This shaft shakes a plate compactor: at 5,400 rpm a half-round steel weight, 152 mm long and welded round its middle, pulls on it with 20 kN that turns with the shaft. Measured from midway between the bearings, two tapered roller bearings of 35 mm bore and 23 mm width have their inner faces at ±97.8 mm, an oil seal for a 30 mm track sits from 127.7 to 134.7 on the drive side, and a taper bushing of 1 in bore from 144 to 176, with a 1/4 by 7/8 in Woodruff key centred at 160. The belt brings 7 N m, the weight's saddle will be made to suit the shaft, the inside runs in splashed oil, and 400 are needed a year.

Since the load turns with the shaft, bending stays on one side and hardly alternates. The middle is 45 mm across. With 10 kN at each bearing, 109 mm out, and the weight's pull spread over 152 mm, the moment is 10 × (109 − 38) = 710 N m, or 80 MPa. The same diameter gives each bearing a 5 mm shoulder.

C45 bar suits turning, welding with preheat, and a hardened seal track. Toward the drive the steps only fall, 45, 35, 30 and 25.4 mm, so bearing, seal and bushing all slide on from that end. The journals are 35.02 for a press fit, ground after welding.

A 5 mm long cone leads from the 25.4 end up to the seal track, so that the seal's lip isn't cut. Journal ends and shaft end have 1 mm chamfers. Centres in both ends serve turning and grinding.

The key seat is 6.8 mm deep from the crown of the shaft, so the 9.5 mm high key reaches 25.4 − 6.8 + 9.5 = 28.1 mm from the shaft's far side. A 1 in bushing with the standard 1/4 by 1/8 in keyway has room for 28.3, which leaves 0.2 mm over the key. In a seat of 6.3 mm the key would reach 28.6 mm and foul the bushing by 0.3 mm.

CAD program (CadQuery, mm):

```python
"""Exciter shaft."""

from math import radians, tan
import cadquery as cq

WALL_Y = 125
SEAT_DEPTH = 1
SHIMS = (0.25, 0.125, 0.05)
SPIGOT_L = 22
CUP_DEPTH = 20
BEARING_BORE = 35
BEARING_T = 24.25
CONE_W = 23
SEAL_BORE = 30
SEAL_RAMP = 5
JOURNAL_D = BEARING_BORE + 0.02
END_PLAY, FIT_LOSS = 0.2, 0.2  # the play that is gauged cold, and what the press fits take up besides
EXCITER_Y = -sum(SHIMS) / 2
CAP_Y = WALL_Y - SEAT_DEPTH - EXCITER_Y
CUP_Y = CAP_Y - SPIGOT_L + CUP_DEPTH
SHOULDER_Y = CUP_Y - BEARING_T - (END_PLAY + FIT_LOSS) / 2
JOURNAL_END_Y = SHOULDER_Y + CONE_W
SHAFT_D, SHAFT_END_D, SEAL_TRACK_Y, SHAFT_END_Y = 45, 25.4, 138, 178  # the end is 1 in, for the bushing and its 1/4 in key
KEY_W = 6.35
KEY_D = 22.2
KEY_SEAT = 6.8  # from the shaft's crown: the 9.5 high key clears a standard 1/4 x 1/8 in keyway by 0.2
KEY_Y = 160
LEAD_IN, CENTRE_D = 1, 5
CENTRE_DEPTH = CENTRE_D / 2 / tan(radians(30))

# half section, from the centre in one end to the centre in the other
profile = [
    (0, -JOURNAL_END_Y + CENTRE_DEPTH),
    (CENTRE_D / 2, -JOURNAL_END_Y),
    (JOURNAL_D / 2 - LEAD_IN, -JOURNAL_END_Y),
    (JOURNAL_D / 2, -JOURNAL_END_Y + LEAD_IN),
    (JOURNAL_D / 2, -SHOULDER_Y),
    (SHAFT_D / 2, -SHOULDER_Y),
    (SHAFT_D / 2, SHOULDER_Y),
    (JOURNAL_D / 2, SHOULDER_Y),
    (JOURNAL_D / 2, JOURNAL_END_Y - LEAD_IN),
    (JOURNAL_D / 2 - LEAD_IN, JOURNAL_END_Y),
    (SEAL_BORE / 2, JOURNAL_END_Y),
    (SEAL_BORE / 2, SEAL_TRACK_Y),
    (SHAFT_END_D / 2, SEAL_TRACK_Y + SEAL_RAMP),
    (SHAFT_END_D / 2, SHAFT_END_Y - LEAD_IN),
    (SHAFT_END_D / 2 - LEAD_IN, SHAFT_END_Y),
    (CENTRE_D / 2, SHAFT_END_Y),
    (0, SHAFT_END_Y - CENTRE_DEPTH),
]
shaft = cq.Workplane("XZ").polyline(profile).close().revolve(360, (0, 0), (0, 1))

key = (
    cq.Workplane("YZ")
    .center(SHAFT_END_D / 2 - KEY_SEAT + KEY_D / 2, KEY_Y)
    .circle(KEY_D / 2)
    .extrude(KEY_W / 2, both=True)
)

result = shaft.cut(key)
```
